Four corner uprights stand in the frame of a delivery robot's cabinet; that makes 800 a year. Two of them also carry the doors.

Heights are from the upright's foot, on the floor plate. The roof rests on its top, at 843 mm. Horizontal rails, 25 mm high, are joined to its outward face at 12.5, 418 and 830.5. Sideways there are 25.5 mm between a steel liner and the end cover's supports.

Door hinges are joined to the outer corner at 50, 370, 466 and 786. The worst load is someone leaning on an open door: 200 N, 413 mm from the upright's axis. That is 83 N m of twist. The rails above and below the door share it, about 41 N m each.

Rails and hinges are of aluminium, and the frame need never come apart.

Twist decides this part. An open section is hopeless: a 25 mm angle with a 3 mm wall would see 41,000 x 3 / 423 = 291 MPa. A closed square tube of the same wall sees 41,000 / (2 x 22² x 3) = 14 MPa. Beside a weld, 6063 yields in shear at about 38, so the tube has more than twice the strength it needs.

I therefore use 25 x 25 x 3 mm tube in 6063-T6. It fills the sideways room but for 0.5 mm, and gives flat faces for the rails and a firm corner for the hinges. The 3 mm wall also welds without burning through.

Each upright is sawn square to 843 mm. It has no holes: everything that it carries is welded to its outside. So all four are the same, and none can be built in the wrong way up.

CAD program (CadQuery, mm):

```python
"""Upright. It lies along x, with its middle at the origin: its foot is at x = -421.5, and its top at x = 421.5."""

import cadquery as cq

WALL = 3  # of all formed covers
RIM_TOP = 394
ROOF_TOP = 1240
TUBE, TUBE_WALL = 25, 3
FRAME_Z, FRAME_TOP = RIM_TOP, ROOF_TOP - WALL
UPRIGHT_L = FRAME_TOP - FRAME_Z
TUBE_R = 2

result = (
    cq.Workplane("XY")
    .box(UPRIGHT_L, TUBE, TUBE)
    .edges("|X")
    .fillet(TUBE_R)
    .faces(">X")
    .workplane()
    .rect(TUBE - 2 * TUBE_WALL, TUBE - 2 * TUBE_WALL)
    .cutThruAll()
)
```
